We need the beam that crosses a spraying drone's frame and carries the front of its liquid tank. Datum is the beam's centre: x across, y to the nose, z up.

- Side beams: inner faces at x ±150. They are 24 mm wide, with 5.5 mm holes through them at y ±16, z ±19.
- Battery socket: on a face at y 21, four M4 at x ±44, z ±10.
- Two load cells: on a face at z 24, M4 at x ±25 and ±39, y 0. Each cell's foot ends at x ±46, and it carries 110 N at x ±90 in a hard pull-up.
- Electronics box: under a face at z −24, M4 at x ±76, y 10. A cable tie goes at x −104, y 0.
- The tank's wall stands at y −28.

It works outdoors among fertiliser. 20,000 a year.

All the mounting faces are flat and run the full width, so one extruded profile, 42 × 48 mm, provides them. I saw it to 300 mm from 6061-T6 and paint it.

Four screw ports at y ±16, z ±19 come out of the die at 4.2 mm, the tapping size for M5. The ends then need only tapping, 18 mm deep, and the side beams bolt straight on.

The front wall, and the top and bottom between the ports, are 4.5 mm thick. That gives an M4 screw about six turns of thread without inserts. The back takes no screws, so it is 2 mm, and it clears the tank by 7 mm.

A load cell pries over the edge of its foot with 110 N × 44 mm = 4.8 N m. Its inner screw then pulls with about 200 N, which is light for M4 in this wall. The holes are drilled in one jig, so the cells and the socket keep their places relative to each other.

CAD program (build123d, mm):

```python
"""Middle beam."""

import math
from collections import namedtuple
from build123d import *

Bore = namedtuple("Bore", "at along d depth kind thread", defaults=("drill", None))
PITCH = {3: 0.5, 4: 0.7, 5: 0.8, 8: 1.25}  # ISO 261 coarse
DRAFT = 1.5
CUT = Mode.SUBTRACT
UP, DOWN = (0, 0, 1), (0, 0, -1)
BOTH = (1, -1)


def tan(degrees):
    return math.tan(math.radians(degrees))


def four(x, y):
    return [(x, y), (-x, y), (-x, -y), (x, -y)]


def oblong(x0, x1, y0, y1, radius=0):
    return [(x0, y0, radius), (x1, y0, radius), (x1, y1, radius), (x0, y1, radius)]


def centred(length, width, radius=0):
    return oblong(-length / 2, length / 2, -width / 2, width / 2, radius)


def near_and_far(corners):
    return corners + [(c[0], -c[1], *c[2:]) for c in reversed(corners)]


BEAM_X = 162
BEAM_W = 24
TAPPED_WALL, TAP_DEPTH = 4.5, 7.5  # of the beams, where screws go into them
PORT_Z = 19
BEAM_IN = BEAM_X - BEAM_W / 2
CROSS_W, CROSS_H = 42, 48
CROSS_TOP = CROSS_H / 2
MID_BEAM_Y = 50
PORTS = four(16, PORT_Z)  # screw ports of the cross beams
CROSS_SECTION = centred(CROSS_W, CROSS_H, 4)
CROSS_VOID = near_and_far([(CROSS_W / 2 - TAPPED_WALL, 15, 1), (12, 15, 2.5), (12, CROSS_TOP - TAPPED_WALL, 1),
                           (-12, CROSS_TOP - TAPPED_WALL, 1), (-12, 15, 2.5), (-19, 15, 1)])
TIE_X = 104
MODULE_EAR = 76
SPRAY_MODULE_Y = 60
CELL_SCREWS = (-7, 7)
CELL_X = 32
SOCKET_SCREWS = four(44, 10)  # of the battery socket
PORT_HOLES = [Bore((s * BEAM_IN, y, z), (-s, 0, 0), 5, 21, "tap", 18) for s in BOTH for y, z in PORTS]
MIDDLE_BEAM_HOLES = [
    *PORT_HOLES,
    *(Bore((x, CROSS_W / 2, z), (0, -1, 0), 4, TAP_DEPTH, "tap") for x, z in SOCKET_SCREWS),
    *(Bore((s * CELL_X + x, 0, CROSS_TOP), DOWN, 4, TAP_DEPTH, "tap") for s in BOTH for x in CELL_SCREWS),
    *(Bore((x, y, -CROSS_TOP), UP, 4, TAP_DEPTH, "tap") for x, y in [*((s * MODULE_EAR, SPRAY_MODULE_Y - MID_BEAM_Y) for s in BOTH), (-TIE_X, 0)])]


def outline(corners, inset=0.0):
    """A face in XY through corners (x, y, radius), with its sides moved inward by inset."""
    points = [Vector(c[0], c[1]) for c in corners]
    hand = math.copysign(1, sum(a.cross(b).Z for a, b in zip(points, points[1:] + points[:1])))
    rounds = []
    for k, corner in enumerate(corners):
        come, go = (points[k] - points[k - 1]).normalized(), (points[(k + 1) % len(points)] - points[k]).normalized()
        tip = points[k] + Vector(0, 0, hand).cross(come + go) * (inset / (1 + come.dot(go)))
        radius = corner[2] if len(corner) > 2 else 0
        radius = radius and max(radius - inset * math.copysign(1, come.cross(go).Z * hand), 0.3)
        reach = radius * tan(come.get_angle(go) / 2)
        rounds.append((tip - come * reach, come, tip + go * reach))
    edges = []
    for (start, come, end), following in zip(rounds, rounds[1:] + rounds[:1]):
        if (end - start).length > 1e-6:
            edges.append(Edge.make_tangent_arc(start, come, end))
        if (following[0] - end).length > 1e-6:
            edges.append(Edge.make_line(end, following[0]))
    return Face(Wire(edges))


def prism(corners, z0, z1, on=Plane.XY, mode=Mode.ADD, inset=0.0):
    extrude(on.offset(z0) * outline(corners, inset), z1 - z0, dir=on.z_dir, mode=mode)


def spin(profile, at=((0, 0),), on=Plane.XY, mode=Mode.ADD):
    """A profile (radius, height, fillet) revolved at each of the places."""
    solid = Solid.revolve(Plane.XZ * outline(profile), 360, Axis.Z)
    add([on.location * Pos(x, y) * solid for x, y in at], mode=mode)


def boss(d, z0, z1, at=((0, 0),), on=Plane.XY, mode=Mode.ADD, draft=DRAFT):
    """A drafted boss or cored hole: d across at z0, narrower at z1."""
    spin([(0, z0), (d / 2, z0), (d / 2 - abs(z1 - z0) * tan(draft), z1), (0, z1)], at, on, mode)


def rod(d, z0, z1, at=((0, 0),), on=Plane.XY, mode=Mode.ADD):
    boss(d, z0, z1, at, on, mode, draft=0)


def machine(holes):
    """Drilled, reamed and tapped holes, each with the drill's point."""
    for hole in holes:
        r = (hole.d - PITCH[hole.d] if hole.kind == "tap" else hole.d) / 2
        side = [(hole.d / 2, hole.thread), (r, hole.thread), (r, hole.depth)] if hole.thread else [(hole.d / 2, hole.depth)]
        spin([(0, -0.5), (hole.d / 2, -0.5), *side, (0, hole.depth + r / tan(59))], on=Plane(hole.at, z_dir=hole.along), mode=CUT)


holes = MIDDLE_BEAM_HOLES

with BuildPart() as beam:
    prism(CROSS_SECTION, -BEAM_IN, BEAM_IN, Plane.YZ)
    prism(CROSS_VOID, -BEAM_IN, BEAM_IN, Plane.YZ, CUT)
    rod(5 - PITCH[5], -BEAM_IN, BEAM_IN, PORTS, Plane.YZ, CUT)
    machine(holes)

result = beam.part
```
